- Ground plate of a bench-top handling unit that weighs 6 to 7 kg and stands loose on a classroom bench.
- Datum: front left corner; x along the plate, y to the back.
- A post's foot plate lies on top, x 168 to 318, y 76 to 172. Two M6 T-nuts hold it at x 205 and 245, y 140, each pulling up with as much as 200 N.
- The user's fixtures clamp anywhere along x with the same nuts, in rows 40 mm apart. One row must be at y 140.
- The nuts suit an 8 mm slot: 14 mm wide under lips 3.5 mm thick, reaching 11 mm below the surface. From 8 mm down they taper, to 10 mm wide at the bottom.
- A workplace is at x 39, y 82.5.
- Four glued rubber feet, 20 mm across, need flat corners underneath, at least 280 x 160 between centres.
- At most 400 x 250 mm and 2.5 kg.
- 200 a year.

Slots that run the full length at a fixed pitch call for an extruded profile. Cut from 6063-T6 bar, the plate needs only a saw, where milling five undercut slots would take long on every piece.

Five slots at 40 mm fill a width of 200, with rows at y 20, 60, 100, 140 and 180. The length of 330 covers the workplace and runs 12 mm past the post's foot. Feet set 13 mm in from the edges then stand 304 x 174 apart.

The nuts reach 11 mm down, so the slots are 12 deep. A thickness of 16 leaves 4 mm under them and a closed, flat underside for the feet. The slot mouths have 0.8 mm chamfers.

Four closed voids of 16 x 9 between the slots save about 0.5 kg and leave walls of 3.5 to 4 mm. The plate weighs about 1.6 kg. Each long edge also has a narrow slot.

The model, in build123d:

```python
"""Base. The origin is in the left end, at mid-width and mid-thickness: the brief's y is y + 100 here, and the top is z = 8."""

from build123d import *

BASE_L, BASE_W, BASE_T, BASE_PITCH, BASE_SLOTS = 330, 200, 16, 40, 5
BASE_SLOT = [(4, 0), (4, 3.5), (8, 3.5), (8, 8), (5, 12)]  # half width, depth: slot 8 for M6 nuts
EDGE_SLOT = [(1.6, 0), (1.6, 3), (3, 3), (3, 6)]
BASE_VOID = (16, 9)
EX = Vector(1, 0, 0)


def outline(points, plane=Plane.XZ):
    with BuildSketch(plane) as sketch:
        with BuildLine():
            Polyline(*points, close=True)
        make_face()
    return sketch.sketch


def both_sides(half):
    return [*half, *((-a, b) for a, b in reversed(half))]


slot, edge_slot = outline(both_sides(BASE_SLOT), Plane.XY), outline(both_sides(EDGE_SLOT), Plane.XY)
with BuildPart() as part:
    with BuildSketch(Plane.YZ) as section:
        RectangleRounded(BASE_W, BASE_T, 2)
        with Locations((0, BASE_T / 2)), GridLocations(BASE_PITCH, 0, BASE_SLOTS, 1):
            add(slot, rotation=180, mode=Mode.SUBTRACT)
        with PolarLocations(BASE_W / 2, 2):
            add(edge_slot, rotation=90, mode=Mode.SUBTRACT)
        chamfer([v for v in section.vertices() if v.Y > BASE_T / 2 - 0.1 and abs(v.X) < BASE_W / 2 - 5], 0.8)
        with GridLocations(BASE_PITCH, 0, BASE_SLOTS - 1, 1):
            RectangleRounded(*BASE_VOID, 2, mode=Mode.SUBTRACT)
    extrude(amount=BASE_L, dir=EX)

result = part.part
```
